Technicians fasten a cooling plate to a processor socket with this nut and a T30 driver, at 0.9 N m. It screws onto an M4 × 0.7 stud that first stands about 5.6 mm over an aluminium deck and is then drawn up against its own spring. The deck's hole is 5.5 across. A holder keeps the nut captive: measured from the deck, it has a round room 10.2 across at its narrowest and 5.7 high, then a gap 8.9 wide between two cheeks. The nut must be able to rise 2.1 in it when the stud's end first meets the thread. There is free height of 20 mm above the deck. Service is indoors, warm and dry, under constant load. Yearly need: 160,000.

The lobed drive and the flange come straight from a mould, so at 160,000 a year this is a moulding with only the thread cut afterwards. PPS with 40% glass is stiff and creeps little; the thread under lasting load still has to be tested.

A flange 10 across and 3.6 high leaves the 2.1 of lift in the holder's room. At 0.9 N m the pull is about 0.9/(0.2 × 0.004) = 1.1 kN. Over the ring between 10 and 5.5 that is 20 MPa on the deck.

The height of 16.5 is a sum: 3.5 of clearance bore and lead-in, 8 of thread so that the stud can be drawn in, and 5 of drive. The body is 8.4 at the flange and tapers slightly, passing the cheeks with play and leaving about 1.2 of wall outside the lobes.

The part in CadQuery (millimetres):

```python
"""Socket nut. An M4 nut with a T30 drive."""

from math import cos, radians, sin
import cadquery as cq

NUT_D, NUT_H, NUT_FLANGE, NUT_FLANGE_H, NUT_THREAD, THREAD_L, DRIVE_H = 8.4, 16.5, 10, 3.6, 4, 8, 5


def turned(profile):
    """A solid of revolution about z, from (diameter, z) pairs."""
    return (
        cq.Workplane("XZ")
        .polyline([(d / 2, z) for d, z in profile])
        .close()
        .revolve(360, (0, 0, 0), (0, 1, 0))
    )


thread = NUT_THREAD

# the thread is tapped, not moulded
floor = NUT_H - DRIVE_H
body = turned([(NUT_THREAD + 0.8, 0), (NUT_FLANGE, 0), (NUT_FLANGE - 0.1, NUT_FLANGE_H), (NUT_D, NUT_FLANGE_H), (NUT_D - 0.3, NUT_H - 0.3), (NUT_D - 0.9, NUT_H),
               (0, NUT_H), (0, floor), (thread, floor), (thread, floor - THREAD_L), (NUT_THREAD + 0.6, floor - THREAD_L - 0.7)])

lobes = [(r * cos(radians(30 * k)), r * sin(radians(30 * k))) for k, r in enumerate([3.25, 1.9] * 6)]
star = (
    cq.Sketch()
    .polygon(lobes + lobes[:1])
    .vertices()
    .filter(lambda v: v.Center().Length > 3)  # tips
    .fillet(0.45)
    .reset()
    .vertices()
    .filter(lambda v: v.Center().Length < 2)  # roots
    .fillet(0.9)
    .reset()
)
drive = (
    cq.Workplane(cq.Plane(origin=(0, 0, NUT_H), xDir=(1, 0, 0), normal=(0, 0, -1)))
    .placeSketch(star)
    .extrude(DRIVE_H, taper=0.6)
)

result = body.cut(drive)
```
